A fan motor's winding ends must be joined to its circuit board, two joints a motor and two motors a fan: 1.2 million pins a year.

The pin stands in the plastic cheek of a coil former. Measured downward from the cheek's lower face:

- The cheek is 1.45 mm thick and 2.3 mm high, with the iron stack above it. At least 0.5 mm of plastic must stay between pin and iron.
- The board's upper face is at 1.8 mm. The board is 0.8 mm thick, with 0.8 mm holes.
- A plastic floor lies 1.4 mm below the board.
- The end of a 0.13 mm copper wire is wrapped on the pin next to the cheek and soldered; the board is soldered afterwards.
- The former is moulded round the pin, which must not pull out during winding or soldering.

The pin has to take solder at two places and stay put in plastic. Brass C260 wire does this, cut, pointed and headed on a wire former and then barrel tinned over a thin coat of nickel. The nickel keeps the brass's zinc from creeping through the tin, which would then no longer take solder well.

It is 0.5 mm across, which leaves 0.15 mm all round in the board's hole for solder and for small errors of position. The length of 5 mm adds up from its neighbours: 1.7 mm in the cheek, 1.8 mm free for the wire, 0.8 mm through the board and 0.7 mm beyond it for the joint. That leaves 0.6 mm of plastic up to the iron and 0.7 mm of air down to the floor.

A head, 0.8 mm across and 0.3 mm high, is buried in the cheek and keeps the pin from pulling out. The other end has a 0.1 mm chamfer to find the hole.

The part in CadQuery (millimetres):

```python
"""Terminal pin. z runs up from the chamfered tip to the head; the cheek's lower face is at z = 3.3."""

import cadquery as cq

PIN_D = 0.5
PIN_L = 5
PIN_CHAMFER = 0.1
PIN_HEAD_D, PIN_HEAD_H = 0.8, 0.3

result = (
    cq.Workplane("XY")
    .circle(PIN_D / 2)
    .extrude(PIN_L)
    .faces("<Z")
    .edges()
    .chamfer(PIN_CHAMFER)
    .union(
        cq.Workplane("XY", origin=(0, 0, PIN_L - PIN_HEAD_H))
        .circle(PIN_HEAD_D / 2)
        .extrude(PIN_HEAD_H)
    )
)
```
